Two radars hang under the nose of a spraying drone, one looking ahead and one looking down. Design what carries them. Coordinates in mm: x across, y to the tail, z up.

- It hangs from a flat underside at z = -29, by two M4 screws at (±20, -362).
- Forward radar, 100 g: its upright back lies on y = -380, with two M4 threads at x = ±20, z = -62. The case is 78 wide, 60 high and 20 deep.
- Ground radar, 110 g: its level top lies on z = -94, with two M4 threads at x = ±20, y = -335. The case is 36 high and reaches from y = -387 to -317.
- Both must keep their aim. Rotors shake the frame at up to 70 Hz.
- A hex key must reach every screw.
- Pesticide mist and hosing down.
- 300 pieces a year.

Three faces at right angles, all in one line, suggest a single folded strip. It is laser cut from 5052-H32, which bends without cracking, folded twice and anodised.

The top flange takes the two frame screws. The upright leg has its front face on y = -380 for the forward radar. The lower flange runs back to y = -325, 10 mm past the ground radar's screws, with its underside on z = -94. The strip is open toward the tail, so the keys reach the radar screws from behind and from above.

Both radars hang on one leg about 60 mm long, and its bending is what would spoil their aim. I therefore use 4 mm sheet, which is 2.4 times as stiff as 3 mm, and make it 60 mm wide. The inner bend radius is 6 mm. Screw holes are 4.5 mm, which leaves a little room to square the radars up. Whether the first vibration mode clears 70 Hz is to be tested.

A sum says that 3 mm would be too thin. With I = 60 × 3³ / 12 = 135 mm⁴ and E = 70 GPa, 1 N fore and aft at the middle of the ground radar, 18 mm below the lower flange, would move it 0.032 mm. Its 110 g alone would then swing at 85 Hz; its tilting, the forward radar and the strip's own mass would bring that down to about 70 Hz, where the rotors drive it. With 4 mm, I is 320 mm⁴ and the same force moves the radar 0.013 mm. Its mass alone would swing at about 130 Hz, and the whole at about 105 Hz on a rigid frame. The frame's own give lowers it, so the test on the drone remains.

The model, in OpenSCAD:

```openscad
// Radar bracket. Its x is the brief's y, and its y runs across; z is the same.

$fn = 96;

CLEAR_M4 = 4.5;  // ISO 273 clearance hole
SHEET = 2;
GAP = 50;  // between the frame's two plates; z = 0 lies midway
PLATE_TOP = GAP / 2 + SHEET;
RADAR_Z = -62;
RADAR_Y = -380;
GROUND_RADAR_Z = -94;
BRACKET_WIDTH = 60;
BRACKET_SCREWS = [[-20, -362], [20, -362]];
BRACKET_END = -353;
SENSOR_SCREW_X = 20;
GROUND_SCREW_Y = -335;
RADAR_SHEET = 4;  // 3 would swing at the rotors' 70 Hz
RADAR_BEND = 6;

BRACKET_TOP = -PLATE_TOP - SHEET;
GROUND_END = GROUND_SCREW_Y + 10;
eps = 0.1;

// Block whose left corners are the centres of the bends.
module bend_core() {
    r = RADAR_BEND + RADAR_SHEET;
    translate([RADAR_Y + r, GROUND_RADAR_Z + r])
        square([GROUND_END - RADAR_Y - r, BRACKET_TOP - GROUND_RADAR_Z - 2 * r]);
}

// Bent sheet in x and z, open towards +x.
module section() {
    difference() {
        offset(r = RADAR_BEND + RADAR_SHEET) bend_core();
        offset(r = RADAR_BEND) bend_core();

        // end of the lower flange
        translate([GROUND_END, GROUND_RADAR_Z - eps])
            square([20, BRACKET_TOP - GROUND_RADAR_Z + 2 * eps]);
        // end of the upper flange
        translate([BRACKET_END, RADAR_Z])
            square([GROUND_END - BRACKET_END + 20, BRACKET_TOP - RADAR_Z + eps]);
    }
}

// Clearance hole through the sheet, upwards from z = 0.
module hole() {
    translate([0, 0, -eps])
        cylinder(d = CLEAR_M4, h = RADAR_SHEET + 2 * eps);
}

difference() {
    rotate([90, 0, 0])
        linear_extrude(height = BRACKET_WIDTH, center = true)
            section();

    for (p = BRACKET_SCREWS)
        translate([p[1], p[0], BRACKET_TOP - RADAR_SHEET]) hole();

    for (y = [-SENSOR_SCREW_X, SENSOR_SCREW_X]) {
        translate([GROUND_SCREW_Y, y, GROUND_RADAR_Z]) hole();
        translate([RADAR_Y, y, RADAR_Z]) rotate([0, 90, 0]) hole();
    }
}
```
